Loose costume panel for the back of a robot's right hip. It should hide the gap between the rigid pelvis cover and the thigh when seen from behind, and must come off without tools. The leg pedals in front of it, so it may hang free but must not tie the two together.

The pelvis cover offers one flat pad facing back, 36 mm wide and 30 mm high. From its centre, the hip joint lies 18 mm outward and 45 mm down. One of the cover's screws lies in a recess in the pad, 8.8 mm across, 14 mm outward and 2 mm up from the same centre. A strip of hook tape, already chosen, is sewn to the panel's free outer edge; its outer edge runs from 203 mm outward and 141 mm down to 176 mm outward and 298 mm down, measured to its corners before they are rounded by 3 mm. No load but its own weight. One a year, indoors.

It has to yield when the leg brushes it, so it is cloth, 2 mm thick, cut flat to a pattern. No fold or seam is needed, apart from the stitching of the tape.

It is held on the pelvis pad alone, by self-adhesive hook tape, and pulls off by hand. That tape is a strip 25 mm wide, inward of the screw's recess, so that the screw can still be reached. Hooks grip only loops, so the cloth must have a looped face toward the pad. Nothing joins it to the thigh, so the leg can pedal under it.

The top covers the pad and goes on past it: its inner edge lies 20 mm inward of the pad's centre and its top edge 18 mm above. From there the panel spreads outward and down over the hip joint, to 224 mm wide and 313 mm high overall. The outer edge is straight for 154 mm, because the sewn tape is straight. Curves lead from both its ends back toward the pad. The corners are rounded by 3 mm, which takes 6 mm off the sharp lower tip.

CAD program (build123d, mm):

```python
"""Hip flap. Outward is -x and up is +y; the centre of the pelvis pad lies at (-112, 1060), and the face z = 2 lies on the pad."""

from functools import cache
from build123d import *

CLOTH_T = 2


def plate(outline, thickness, holes=(), windows=()):
    """A flat piece on z = 0, with holes (x, y, diameter) and windows."""
    with BuildPart() as flat:
        with BuildSketch():
            add(outline)
            for x, y, d in holes:
                with Locations((x, y)):
                    Circle(d / 2, mode=Mode.SUBTRACT)
            for window in windows:
                add(window, mode=Mode.SUBTRACT)
        extrude(amount=thickness)
    return flat.part


TAIL_EDGE = ((-316, 920), (-288, 759))  # the taped edge of the loose panel at the right hip


@cache
def make_hip_flap():
    with BuildSketch() as outline:
        with BuildLine():
            ThreePointArc((-178, 1078), (-262, 1020), TAIL_EDGE[0])
            Line(*TAIL_EDGE)
            ThreePointArc(TAIL_EDGE[1], (-232, 830), (-140, 882))
            Polyline((-140, 882), (-92, 970), (-92, 1078), (-178, 1078))
        make_face()
        fillet(outline.vertices(), 3)
    return plate(outline.sketch, CLOTH_T)


result = make_hip_flap()
```
